- Carries a sweeper's control electronics upright beside its water tank. 200 a year.
- Datum: floor under the rear axle; (mm forward, mm up).
- Frame: M5 screws at (380, 317), (520, 317), (200, 400) and (200, 545).
- Two tank straps, each held by an M5 × 8 screw through 2.5 mm of strap and washer: (270, 578), (520, 578).
- Units, each on two M4 × 8 screws through 2 mm ears, in line fore and aft; centre and pitch:
  - computer (310, 495), 162
  - router (490, 510), 112
  - safety relay (335, 412), 102
  - converter (350, 356), 72
  - diode module (400, 568), 68
- Circuit board: four M3 standoffs, 140 × 90 mm apart, centred on (482, 400).
- The tank's wall is 5.6 mm behind the plate.
- Two frame arms stand out sideways, up to 332 mm high: from 155 to 185 mm forward, and from 575 to 605 mm.
- The main roller's push rod lies 51 mm outside the plate, from 199 to 398 mm forward and up to 376 mm high.
- About 2 kg of units, 35 W from the computer; vibration, damp.

With the tank 5.6 mm behind the plate, nuts there couldn't be reached. Every unit must screw into the plate itself, and that sets the thickness. In 6 mm an M4 × 8 screw through a 2 mm ear uses the full thread and ends flush. The strap screws get 5.5 mm.

5052 aluminium takes the threads, doesn't rust in the damp and spreads the computer's heat. The plate stays flat: laser-cut, then drilled and tapped.

The outline runs from 188 to 570 mm forward and from 305 to 590 mm up. That takes in the frame's screws below and at the rear, and the strap screws above. The corners have 8 mm radii, and the lower rear corner is cut off, which keeps the plate 28 mm from the rear frame arm. Its front edge clears the front arm by 5 mm. The four frame holes are 5.5 mm clearance holes, so the loaded plate comes off as one unit once the straps are undone, the leads unplugged and the roller's push rod, which lies across its way out, taken off.

The model, in build123d:

```python
"""Control plate, drawn flat.

x runs rearward from the rear axle, so places forward of it are negative; y runs up from the floor.
z = 0 is the outer face, on which the units stand.
"""

from build123d import *

CLEAR = {3: 3.4, 4: 4.5, 5: 5.5, 6: 6.6, 8: 9, 10: 11}  # clearance holes, ISO 273
FAR = 1500  # a cut that runs right through
TUBE = 30
DECK_Z = 300
DECK_T = 2
DECK_TOP = DECK_Z + DECK_T
RAIL_Z = DECK_TOP + TUBE / 2
REAR_POST_Y = -200
STRAP_Y = (-520, -270)
STRAP_SCREW_Z = 578
PLATE_T = 6
UNIT_EAR = 6
UNIT_PLATE = [(-570, 305, 8), (-250, 305, 8), (-188, 370, 8), (-188, 590, 8), (-570, 590, 8)]
PLATE_RAIL_SCREWS, PLATE_POST_SCREWS = (-520, -380), (400, 545)
UNITS = {"Wheel drive": ((130, 90, 32), 1, [(-305, 510)]), "Brush driver": ((84, 52, 26), 1, [(y, 436) for y in (-515, -405, -295)]),
         "Fuse block": ((150, 60, 30), 1, [(-480, 370)]), "Contactor": ((56, 46, 55), 1, [(-435, 490), (-522, 490)]), "Main fuse": ((60, 28, 26), 1, [(-270, 365)]),
         "Precharge unit": ((44, 28, 22), 1, [(-480, 540)]), "Computer": ((150, 104, 55), -1, [(-310, 495)]), "Router": ((100, 66, 28), -1, [(-490, 510)]),
         "Safety relay": ((90, 50, 36), -1, [(-335, 412)]), "Converter": ((60, 44, 24), -1, [(-350, 356)]), "Dock diode": ((56, 28, 20), -1, [(-400, 568)])}
BOARD_AT = (-482, 400)
BOARD_HOLES = (140, 90)
DOWN = (Align.CENTER, Align.CENTER, Align.MAX)


def grid_of(width, length):
    return [(x * width / 2, y * length / 2) for x in (-1, 1) for y in (-1, 1)]


def rounded(corners):
    """An outline through corners (u, v, radius)."""
    points = [c[:2] for c in corners]
    clockwise = sum(a[0] * b[1] - a[1] * b[0] for a, b in zip(points, points[1:] + points[:1])) < 0
    with BuildSketch() as outline:
        Polygon(*(points[::-1] if clockwise else points), align=None)
        for u, v, *radius in corners:
            if radius and radius[0]:
                fillet(outline.vertices().sort_by_distance((u, v, 0))[0], radius[0])
    return outline.sketch


def drill(places, diameter, depth=None):
    """Holes in the piece that is being built: down from each place, or right through."""
    with Locations(*places):
        Cylinder(diameter / 2, depth or FAR, align=DOWN if depth else Align.CENTER, mode=Mode.SUBTRACT)


def ear_holes(size):
    return [(s * (size[0] / 2 + UNIT_EAR), 0) for s in (-1, 1)]


side = -1

with BuildPart() as plate:
    with BuildSketch():
        add(rounded(UNIT_PLATE))
    extrude(amount=PLATE_T)
    drill([(y, RAIL_Z) for y in PLATE_RAIL_SCREWS] + [(REAR_POST_Y, z) for z in PLATE_POST_SCREWS], CLEAR[5])
    drill([(y, STRAP_SCREW_Z) for y in STRAP_Y], 5)
    drill([Vector(at) + p for size, on, places in UNITS.values() if on == side for at in places for p in ear_holes(size)], 4)
    if side < 0:
        drill([Vector(BOARD_AT) + p for p in grid_of(*BOARD_HOLES)], 3)

result = plate.part
```
